At the tail of a drone, a power board, its battery connector and the rear housing all fix to one cross member, a tube with a flat aft face 44 mm high. Measure x and y (up) from that face's centre. M4 bolts through the tube come out at (±128, 0).

The board, 2.4 mm thick, must stand 12 mm off the face on six screws at (±112, -12), (±62, -12) and (±55, 46). The connector is 88 mm wide, crosses the mounting plane from y 34 upward, and has M4 threads in front of that plane at (±56, 35). Pulling the battery out may lift it with about 100 N, none of which may reach the solder. The housing seats 14 mm off the face at (±116, 48) and (±70, -53). It must insulate. 20,000 a year.

It has to insulate and carry posts of two heights, so it is a moulding, in PC-ABS, which stays flat. Everything stands on one side of a 2.5 mm plate and draws one way.

The plate is 272 mm wide and bolts down through 4.5 mm holes at its two ends. A notch 94 mm wide in the top edge lets the connector through with 3 mm at each side. The connector's own screws hold it to the plate beside the notch, so the 100 N goes into the plate at 50 N a screw and the solder is spared.

Six posts, 12 mm high, take the board on 2.9 mm tapping screws. Four stouter ones, 14 mm high, take the housing on 4.2 mm screws. Between the end bolts the thin plate would flex, so two ribs 240 mm long run across it. They stand 8 mm off the face, 4 mm short of the board. Low down there are two openings of 44 x 22 mm.

The part in build123d (millimetres):

```python
"""Power carrier. The origin is the centre of the tube's aft face: x points to the drone's right, y up, z aft."""

from math import radians, tan
from build123d import *

SIDES = (1, -1)  # right, left
CLEAR = {3: 3.4, 4: 4.5, 5: 5.5, 6: 6.6, 8: 8.5}  # clearance holes
PILOT = {2.9: 2.3, 3.5: 2.8, 4.2: 3.3}  # for tapping screws
CROSS_W = 42
CROSS = {"front": (-293, 504), "rear": (246, 588)}  # middles of the drone's cross tubes: distance aft, height above the floor
TAIL_SCREWS = [(116, 636), (70, 535)]
POWER_Y, POWER_Z, POWER_EAR = CROSS["rear"][0] + CROSS_W / 2, 588, 128
POWER_SCREWS = [(112, -12), (62, -12), (55, 46)]
POWER_STAND = 12
CONNECTOR_HALF = 44
CONNECTOR_SCREW = (56, 623)


def peg(a, b, d, d_end=None):
    """A cylinder from a to b, or a cone if the second diameter is given."""
    a, b = Vector(a), Vector(b)
    if d_end is None:
        return Solid.make_cylinder(d / 2, (b - a).length, Plane(a, z_dir=b - a))
    return Solid.make_cone(d / 2, d_end / 2, (b - a).length, Plane(a, z_dir=b - a))


def boss(a, b, d, draft=1.0):
    """A round boss, d across at a, that narrows toward b."""
    return peg(a, b, d, d - 2 * (Vector(b) - Vector(a)).length * tan(radians(draft)))


def cored(a, b, d):
    """A moulded hole, d across halfway, whose pin narrows from a to b."""
    spread = (Vector(b) - Vector(a)).length * tan(radians(0.6))
    return peg(a, b, d + spread, d - spread)


def outline(points, r=0):
    with BuildSketch() as sketch:
        area = sum(a[0] * b[1] - b[0] * a[1] for a, b in zip(points, [*points[1:], points[0]]))
        Polygon(*(points if area > 0 else points[::-1]), align=None)
        if r:
            fillet(sketch.vertices(), r)
    return sketch.sketch.face()


def oblong(u0, u1, v0, v1, r=0):
    return outline([(u0, v0), (u1, v0), (u1, v1), (u0, v1)], r)


def mirrored(half):
    """A whole outline from its right half."""
    return [*half, *((-u, v) for u, v in half[::-1])]


def prism(face, plane, length, draft=0.0):
    """A face on a plane, drawn along the plane's normal (against it if negative); it narrows by the draft."""
    way, start = plane.z_dir * length, plane * face
    if not draft:
        return Solid.extrude(start, way)
    start = start if start.normal_at().dot(way) > 0 else -start
    return Solid.extrude_taper(start, way, draft)


def cut(*shapes):
    add(list(shapes), mode=Mode.SUBTRACT)


def put(*shapes):
    add(list(shapes))


TAIL_SEAT = POWER_Y + 14

shape = mirrored([(80, -62), (128, -22), (136, -8), (136, 24), (126, 58), (CONNECTOR_HALF + 3, 64), (CONNECTOR_HALF + 3, 30)])
with BuildPart() as part:
    put(prism(outline(shape, 4), Plane.XY, 2.5))
    for y in (-22, 26):
        put(prism(oblong(-120, 120, y - 0.9, y + 0.9), Plane.XY.offset(2), 6, 1))
    for x, y in mirrored(POWER_SCREWS):
        put(boss((x, y, 2), (x, y, POWER_STAND), 6.8))
        cut(cored((x, y, POWER_STAND), (x, y, 0), PILOT[2.9]))
    for x, z in mirrored(TAIL_SCREWS):
        put(boss((x, z - POWER_Z, 2), (x, z - POWER_Z, TAIL_SEAT - POWER_Y), 8.6))
        cut(cored((x, z - POWER_Z, TAIL_SEAT - POWER_Y), (x, z - POWER_Z, 0), PILOT[4.2]))
    for side in SIDES:
        cut(peg((side * CONNECTOR_SCREW[0], CONNECTOR_SCREW[1] - POWER_Z, -1), (side * CONNECTOR_SCREW[0], CONNECTOR_SCREW[1] - POWER_Z, 4), CLEAR[4]))
        cut(peg((side * POWER_EAR, 0, -1), (side * POWER_EAR, 0, 4), CLEAR[4]), prism(oblong(side * 12, side * 56, -52, -30, 5), Plane.XY.offset(-1), 5))

result = part.part
```
